The driven rear wheels of a toy tractor carry rubber tyres and sit on a common steel axle.

- Axle: 3.2 mm square, 0.7 mm corners. It is bare on both sides of the wheel, so there is no shoulder or collar to stop against.
- Tyre: a moulded rubber ring of round section, 5.3 mm thick and 57.8 mm across inside. It is stretched on by hand and must stay on.
- Load: 19.5 N upward, and up to 20 mN·m from the axle.
- A child pushes the wheel on with less than 50 N and pulls it off again, many times.
- Other models bolt things to it: M4 holes on circles of 12.7 and 25.4 mm radius.
- The outer face is on show.
- Two per kit, 24,000 a year.

With nothing on the axle to stop it, the wheel has to hold itself. The hub therefore splits its work. A loose square, 0.1 mm larger than the bar, takes the torque. On the inner side, two vee-shaped jaws stand 0.25 mm closer than the bar's flats and spring open over it. They are 7.4 mm long, so the strain stays low, and I estimate a push of about 25 N. The jaws' mouth, 3.4 mm square, leads the bar in.

The rim is 61 mm across, with a round groove 1 mm deep. Its floor measures 59 mm, which stretches the tyre by 2 % and holds it.

ABS is tough, takes colour well and moulds in one shot, with two slides for the groove. The web is 2.4 mm thick. Four holes at 12.7 mm and twelve at 25.4 mm have 8 mm bosses, so a screw's head seats on a raised face. The outer bosses run into the rim and stiffen it.

The part in CadQuery (millimetres):

```python
"""Rear wheel."""

from math import radians, tan
import cadquery as cq

PITCH = 12.7
HOLE = 4.2
DRAFT, CORE_DRAFT = 1, 0.6
SHAFT = 3.2
HUB_PLAY, HUB_CORNER, HUB_LEAD_IN = 0.1, 0.6, 0.5  # the play is that at the jaws' root
JAW_GRIP = 0.25  # as moulded, the jaws stand so much closer than the shaft's flats
JAW_L, JAW_SLIT, JAW_BLEND = 7.4, 1.1, 0.3
JAW_MOUTH, JAW_LAND, JAW_RAMP = 3.4, 1, 1.2
LARGE_JAWS = (8, 6.8)
WHEEL_D = 61
WHEEL_HUB_W = 6.6
WHEEL_RINGS = [(PITCH, 4), (2 * PITCH, 12)]
RIM_W, RIM_T, WEB_T, GROOVE_DEPTH = 5.4, 2.1, 2.4, 1
BOSS_D, WEB_BLEND = 8, 0.6
TYRE_CORD = 5.3
WHEEL_HUB = (WHEEL_HUB_W / 2, -WEB_T / 2, LARGE_JAWS)


def flipped(part):
    return part.rotate((0, 0, 0), (1, 0, 0), 180)


def hub_bore(face, root):
    """A square funnel that turns the shaft into line, the loose square, a ramp, the land that grips, and the jaws' mouth."""
    tight, land = SHAFT - JAW_GRIP, root - JAW_L + HUB_LEAD_IN
    loose = [(z, SHAFT + HUB_PLAY + 2 * (z - root) * tan(radians(CORE_DRAFT))) for z in (face - HUB_LEAD_IN, land + JAW_LAND + JAW_RAMP)]
    squares = [(face, loose[0][1] + 2 * HUB_LEAD_IN), *loose, (land + JAW_LAND, tight), (land, tight), (root - JAW_L, JAW_MOUTH)]
    sections = [
        cq.Sketch().rect(size, size).vertices().fillet(HUB_CORNER).moved(cq.Location(cq.Vector(0, 0, z)))
        for z, size in squares
    ]
    return cq.Workplane("XY").placeSketch(*sections).loft(ruled=True)


def recess(d, depth, blend=WEB_BLEND):
    cone = cq.Solid.makeCone(d / 2 - depth * tan(radians(DRAFT)), d / 2, depth)
    return cq.Workplane(obj=cone).edges("<Z").fillet(blend)


def boss(rise, foot_d=BOSS_D, top_d=None, blend=WEB_BLEND):
    """Blended into the web, and sunk into it by that blend."""
    foot, top = foot_d / 2 + blend + 0.1, top_d / 2 if top_d else foot_d / 2 - rise * tan(radians(DRAFT))
    profile = (
        cq.Sketch()
        .polygon([(0, -blend), (foot, -blend), (foot, 0), (foot_d / 2, 0), (top, rise), (0, rise), (0, -blend)])
        .vertices(cq.selectors.NearestToPointSelector((foot_d / 2, 0, 0)))
        .fillet(blend)
    )
    return cq.Workplane("XZ").placeSketch(profile).revolve(360, (0, 0, 0), (0, 1, 0))


def jaws(root_d, tip_d):
    """Slit across two corners of the square, so that each jaw is a vee that presses two flats and centres the hub."""
    root_x = JAW_SLIT / 2
    tip_x = root_x + JAW_L * tan(radians(CORE_DRAFT))
    slit = (
        cq.Sketch()
        .polygon([(-tip_x, 0), (tip_x, 0), (root_x, JAW_L), (-root_x, JAW_L), (-tip_x, 0)])
        .vertices(">Y")
        .fillet(JAW_BLEND)
    )
    across = cq.Plane(origin=(0, 0, JAW_L), xDir=(1, 1, 0), normal=(-1, 1, 0))
    return boss(JAW_L, root_d, tip_d, JAW_BLEND).cut(
        cq.Workplane(across).placeSketch(slit).extrude(root_d, both=True)
    )


def hubbed(body, face, root, jaw_sizes):
    """Stands the jaws on the back of a body, at z = root, and bores the hub."""
    pair = flipped(jaws(*jaw_sizes)).translate((0, 0, root))
    return body.union(pair).cut(hub_bore(face, root))


def bossed(blank, width, recess_d, web, boss_w, rings):
    """Sinks both faces of a blank down to the web, and stands the bossed holes on it, and the hub's boss on its upper side."""
    spots = [place for radius, count in rings for place in cq.Workplane("XY").polarArray(radius, 0, 360, count).vals()]
    sunk = recess(recess_d, (width - web) / 2).translate((0, 0, web / 2))
    stud = boss((boss_w - web) / 2).translate((0, 0, web / 2))
    studs = cq.Workplane("XY").pushPoints(spots).eachpoint(lambda place: stud.val().moved(place))
    holes = cq.Workplane("XY").pushPoints(spots).circle(HOLE / 2).extrude(boss_w / 2, both=True)
    return (
        blank.cut(sunk)
        .cut(flipped(sunk))
        .union(studs)
        .union(flipped(studs))
        .union(stud)
        .cut(holes)
    )


def grooved_disc(d, boss_w, rings):
    blank = cq.Workplane("XY").circle(d / 2).extrude(RIM_W / 2, both=True)
    disc = bossed(blank, RIM_W, d - 2 * RIM_T, WEB_T, boss_w, rings)
    groove = cq.Solid.makeTorus(d / 2 - GROOVE_DEPTH + TYRE_CORD / 2, TYRE_CORD / 2)
    return disc.cut(cq.Workplane(obj=groove))


result = hubbed(grooved_disc(WHEEL_D, WHEEL_HUB_W, WHEEL_RINGS), *WHEEL_HUB)
```
